A robot's cables rise through the middle of its turning axis, inside a hollow gearbox shaft. Design the fixed tube that keeps them off that shaft.

Measure down from the top face of the gear case's lid. The lid has a Ø142 bore, at least 24 long, and six M8 threads on a 162 circle, the first at 30°. The shaft's bore is Ø150, runs from 30 to 522 below that face, and turns at up to 260 rpm round the tube. The tube must end 586 below the lid, where a plastic guard with a Ø129.6 spigot is glued into its mouth. A rubber plug of Ø131 is pressed into the top.

Eighteen cables and hoses, up to 20 thick, fill a circle of about 112 and twist by ±180°. Nothing else loads the tube. The air is dry but may be dusty. One per robot, 12 robots a year.

The tube hangs 586 mm from one end and must not touch a shaft turning round it. Outside Ø140 in a 150 bore leaves 5 mm all round. A 5 mm wall then gives the 130 bore that guard and plug need.

What matters is that it hangs straight. It is turned all along from thick-walled S235 tube, and its seat and flange face are cut in one chucking, so they are square to each other. The seat is 141.94 in diameter and 24 long, and centres it in the lid. The Ø182 × 12 flange holds it upright with six screws. A flange welded to drawn tube could pull it out of line, and a small tilt grows over this length.

Only the seat is at 142; a short taper leads down to 140, so the long end passes the lid's bore freely. The steel is zinc plated.

The model, in build123d:

```python
"""Cable tube. z = 0 is its foot and z points up, so the lid's top face lies at z = 586."""

from math import cos, radians, sin, tan
from typing import NamedTuple
from build123d import *

DOWN = (0, 0, -1)
PITCH = {3: 0.5, 4: 0.7, 5: 0.8, 6: 1, 8: 1.25, 10: 1.5, 12: 1.75, 16: 2, 20: 2.5, 24: 3, 36: 4, 40: 1.5, 45: 3}  # M40 and M45 are fine threads
CLEARANCE = {3: 3.4, 4: 4.5, 5: 5.5, 6: 6.6, 8: 9, 10: 11, 12: 13.5, 16: 17.5, 20: 22, 24: 26, 36: 39}  # ISO 273, medium
LEAD_IN = 1  # chamfer at the mouth of each seat and the end of each shaft
EDGE_BREAK = 0.5  # chamfer at the mouth of a hole that a hand meets
SLIP = 0.03  # comes off a pin or spigot that slides into its hole
REAM_STOCK = 0.3


class Holes(NamedTuple):
    """Like holes that start at the points `at`. kind: "drill", "ream" or "tap"; depth is that of the full diameter or thread; sink, the countersink's diameter."""
    at: list
    along: tuple
    d: float
    depth: float
    kind: str = "drill"
    sink: float = 0
    pitch: float = 0

    @property
    def lead(self):
        return self.pitch or PITCH[self.d]

    @property
    def drill(self):
        return round(self.d - (self.lead if self.kind == "tap" else REAM_STOCK if self.kind == "ream" else 0), 1)

    @property
    def drilled(self):
        return self.depth + (3 * self.lead if self.kind == "tap" else 0)


class Recess(NamedTuple):
    """Like round recesses with flat floors. cored: the hole that is there before; spigot: what is left standing in the middle; fit: it is a seat, and has a lead-in."""
    at: list
    along: tuple
    d: float
    depth: float
    cored: float = 0
    fit: bool = False
    spigot: float = 0


def polar(radius, angle, z=0, about=(0, 0)):
    return (about[0] + radius * cos(radians(angle)), about[1] + radius * sin(radians(angle)), z)


def circle_of(d, count, z, start=0, about=(0, 0)):
    return [polar(d / 2, start + 360 * k / count, z, about) for k in range(count)]


def level(points, z):
    return [(p[0], p[1], z) for p in points]


def through(at, along, size, depth, mouth=0):
    """mouth: the diameter at which its edge is broken."""
    return Holes(at, along, CLEARANCE[size], depth, sink=mouth and mouth + 2 * EDGE_BREAK)


CASE_Z = 978
TUBE_D = 140
TUBE_WALL = 5
TUBE_FROM = 440
LID_NECK_HIGH = 48
TUBE_SEAT, TUBE_FLANGE, TUBE_SCREWS = (142, 24), (182, 12), circle_of(162, 6, 0, 30)
TUBE_NECK = CASE_Z + LID_NECK_HIGH - TUBE_FROM  # from its foot to its flange
TUBE_LONG = TUBE_NECK + TUBE_FLANGE[1]
TUBE_BORE = TUBE_D - 2 * TUBE_WALL
TUBE_SHAPE = [(TUBE_BORE, 0), (TUBE_D, 0), (TUBE_D, TUBE_NECK - TUBE_SEAT[1] - 4), (TUBE_SEAT[0] - 2 * SLIP, TUBE_NECK - TUBE_SEAT[1]), (TUBE_SEAT[0] - 2 * SLIP, TUBE_NECK),
              (TUBE_FLANGE[0], TUBE_NECK), (TUBE_FLANGE[0], TUBE_LONG), (TUBE_BORE, TUBE_LONG)]
TUBE_HOLES = through(level(TUBE_SCREWS, TUBE_LONG), DOWN, 8, TUBE_FLANGE[1] + 1)


def outline(corners, on=Plane.XY):
    """A sketch through corners (x, y), or (x, y, radius) where they are rounded."""
    if sum(a[0] * b[1] - a[1] * b[0] for a, b in zip(corners, corners[1:] + corners[:1])) < 0:
        corners = corners[::-1]
    with BuildSketch(on) as sketch:
        Polygon(*[corner[:2] for corner in corners], align=None)
        for x, y, *radius in corners:
            if radius:
                fillet(sketch.vertices().sort_by_distance((x, y, 0))[0], radius[0])
    return sketch.sketch


def section(corners, on=Plane.XZ):
    """Half a section to revolve about z, through corners (diameter, z) or (diameter, z, radius)."""
    return outline([(d / 2, *rest) for d, *rest in corners], on)


def revolved(corners):
    with BuildPart() as part:
        revolve(section(corners), Axis.Z)
    return part.part


def tool_for(cut):
    """What one hole or recess takes away, from z = 0 down; threads are plain, at the major diameter."""
    if isinstance(cut, Recess):
        lead = LEAD_IN if cut.fit else 0
        inner = [(cut.spigot, -cut.depth), (cut.spigot, -lead), (cut.spigot - 2 * lead, 0)] if cut.spigot else [(0, -cut.depth), (0, 0)]
        corners = [(cut.d + 2 * lead, 0), (cut.d, -lead), (cut.d, -cut.depth), *inner]
    else:
        mouth = [(cut.sink, 0), (cut.d, (cut.d - cut.sink) / 2)] if cut.sink else [(cut.d, 0)]
        corners = [(0, 0), *mouth, (cut.d, -cut.depth), (cut.drill, -cut.depth), (cut.drill, -cut.drilled), (0, -cut.drilled - cut.drill / 2 / tan(radians(59)))]
    return revolved(list(dict.fromkeys(corners)))


def facing(point, along):
    """A place at point whose -z points along."""
    return Location(Plane(point, z_dir=-Vector(along)))


def listed(cuts):
    return list(cuts.values()) if isinstance(cuts, dict) else list(cuts)


def machine(cuts):
    """Cuts the recesses and holes into the part that is being built."""
    tools = [(cut, tool_for(cut)) for cut in listed(cuts)]
    if tools:
        add([facing(point, cut.along) * tool for cut, tool in tools for point in cut.at], mode=Mode.SUBTRACT)


def chamfered(corners, spare=0):
    """A turned section with each outside corner broken at 45 degrees, but for those of drilled holes and those on the diameter `spare`."""
    turn = 1 if sum(a[0] * b[1] - a[1] * b[0] for a, b in zip(corners, corners[1:] + corners[:1])) > 0 else -1
    out = []
    for before, (d, z), after in zip(corners[-1:] + corners[:-1], corners, corners[1:] + corners[:1]):
        a, b = Vector((before[0] - d) / 2, before[1] - z), Vector((after[0] - d) / 2, after[1] - z)
        if 25 < d != spare and turn * b.cross(a).Z > 0 and min(a.length, b.length) > 2.5 * LEAD_IN:
            out += [(round(d + 2 * LEAD_IN * way.X, 3), round(z + LEAD_IN * way.Y, 3)) for way in (a.normalized(), b.normalized())]
        else:
            out.append((d, z))
    return out


corners = TUBE_SHAPE
cuts = [TUBE_HOLES]

with BuildPart() as part:
    revolve(section(chamfered(corners)), Axis.Z)
    machine(cuts)

result = part.part
```
